- Top cover and mudguards of a six-wheeled robot, between hull and turret. It carries no arm load, but takes stones, salt and mud.
- Datum: turret axis at ground level; x forward.
- Turret bearing: 266 mm across, rises through the deck. Its seal lip rubs on the deck's top on a 280 mm circle, 460 mm up.
- Four posts for M6 screws at x ±55, y ±149, tops 457 mm up.
- Hull walls: outer faces at y ±165, top edges 457 mm up to x ±146, then falling at 55°.
- Two lids, 338 mm wide, start under the deck. Their foam strips must be pressed at x ±184, 404 mm up.
- Tyres: 430 mm across, axles at x 0 and ±540, from y 187 to 363.
- An apron plate goes on the front slope, with four M4 screws at y ±50 and ±150.
- 40 a year.

One 3 mm sheet of titanium grade 2 does the whole job. It doesn't rust where stones chip the paint, and it weighs little more than half of steel. It is laser-cut, then folded down at both ends. The folds' inside radius is 7.5 mm, 2.5 times the sheet, which this grade needs at 3 mm; at 1.5 times, 4.5 mm, it would be 3 mm too tight and might crack when folded cold.

The flat top is 288 × 640 mm. Its 272 mm hole clears the bearing by 3 mm all round and still leaves 4 mm of land inside the seal's circle. Four 6.6 mm holes meet the posts.

Both ends fold down 55° to follow the hull walls, 1.6 mm clear of their sloping edges, and run on as mudguards between the middle and end tyres. The middle tyre keeps about 45 mm to the slope. A notch 342 mm wide lets each lid pass with 2 mm at either side, and its edge, 60.4 mm past the bend, presses the foam strip, so rain runs off the deck onto the lid. The guards stop at 320 mm and leave the outer 43 mm of the tyres uncovered. The front slope has four M4 threads, backed by lock nuts.

CAD program (build123d, mm):

```python
"""Deck. The origin is on the turret axis at the sheet's underside, 457 mm above the ground."""

from math import acos, sin, tan
from build123d import *

Y = Vector(0, 1, 0)
SIDES = (-1, 1)  # right, left
CLEAR = {3: 3.4, 4: 4.5, 5: 5.5, 6: 6.6, 8: 9, 10: 11}


def four(x, y, about=(0, 0)):
    return [(about[0] + i * x, about[1] + j * y) for i in SIDES for j in SIDES]


HULL_Y = 165
DECK_X = 144
DECK_Y = 320
DECK_SLOPE = 55
GUARD_L = 130
SHEET = 3
DECK_POSTS = four(55, 149)
APRON_BOLTS = [(22, y) for y in (-150, -50, 50, 150)]


def spots(place, points, z=0):
    return [place * Pos(x, y, z) for x, y in points]


HERE = Location()
ENDS = [HERE, Rot(0, 0, 180)]  # front, rear


def outline(*corners):
    """A face through corners (x, y), or (x, y, radius) where one is rounded."""
    points, runs = [Vector(c[0], c[1]) for c in corners], []
    for k, (corner, p) in enumerate(zip(corners, points)):
        if len(corner) == 2:
            runs.append([p])
            continue
        a, b = (points[k - 1] - p).normalized(), (points[(k + 1) % len(points)] - p).normalized()
        half, r = acos(a.dot(b)) / 2, corner[2]
        runs.append([p + a * (r / tan(half)), p + (a + b).normalized() * (r / sin(half) - r), p + b * (r / tan(half))])
    edges = []
    for run, following in zip(runs, runs[1:] + runs[:1]):
        edges += [Edge.make_three_point_arc(*run)] if len(run) == 3 else []
        edges += [Edge.make_line(run[-1], following[0])] if (run[-1] - following[0]).length > 1e-6 else []
    face = Face(Wire(edges))
    return face if face.normal_at().Z > 0 else -face


def about_x(*half):
    return outline(*half, *[(c[0], -c[1], *c[2:]) for c in reversed(half)])


def panel(x0, x1, y0, y1, r=0):
    return outline(*[(x, y, r) if r else (x, y) for x, y in ((x0, y0), (x1, y0), (x1, y1), (x0, y1))])


def section(*corners):
    """Half the section of a round piece, corners (radius, z)."""
    return Plane.XZ * outline(*corners)


def sink(places, *corners):
    tool = Solid.revolve(section((0, 0), *corners, (0, corners[-1][1])), 360, Axis.Z)
    add([tool.moved(p) for p in places], mode=Mode.SUBTRACT)


def holes(places, d, depth):
    sink(places, (d / 2, 0), (d / 2, -depth))


def pierce(points, d, t):
    holes(spots(HERE, points, t), d, t)


def past_bend(edge, t, angle):
    """Where a sheet goes on after a bend that starts at edge (x outward); a positive angle folds up. The inside radius is 2.5 t, as titanium grade 2 needs at 3 mm."""
    centre = 3.5 * t if angle > 0 else -2.5 * t
    return edge * Pos(0, 0, centre) * Rot(0, -angle, 0) * Pos(0, 0, -centre)


def flange(edge, width, t, angle, leg=0):
    """Adds a bend and a straight leg to a sheet, and gives the leg's far edge."""
    hinge = Axis((0, 0, 3.5 * t), -Y) if angle > 0 else Axis((0, 0, -2.5 * t), Y)
    add(Solid.revolve(Plane.YZ * panel(-width / 2, width / 2, 0, t), abs(angle), hinge).moved(edge))
    if leg:
        extrude(past_bend(edge, t, angle) * panel(0, leg, -width / 2, width / 2), t)
    return past_bend(edge, t, angle) * Pos(leg, 0, 0)


DECK_SLOPES = [past_bend(end * Pos(DECK_X, 0, 0), SHEET, -DECK_SLOPE) for end in ENDS]

notch = HULL_Y + 6
with BuildPart() as p:
    extrude(panel(-DECK_X, DECK_X, -DECK_Y, DECK_Y), SHEET)
    for end, slope in zip(ENDS, DECK_SLOPES):
        flange(end * Pos(DECK_X, 0, 0), 2 * DECK_Y, SHEET, -DECK_SLOPE)
        extrude(slope * about_x((0, DECK_Y), (GUARD_L - 14, DECK_Y, 10), (GUARD_L, DECK_Y - 12, 10), (GUARD_L + 34, notch + 22, 10), (GUARD_L + 34, notch, 4), (60.4, notch, 3)), SHEET)
    pierce([(0, 0)], 272, SHEET)
    pierce(DECK_POSTS, CLEAR[6], SHEET)
    holes(spots(DECK_SLOPES[0], APRON_BOLTS, SHEET), 4, SHEET)

result = p.part
```
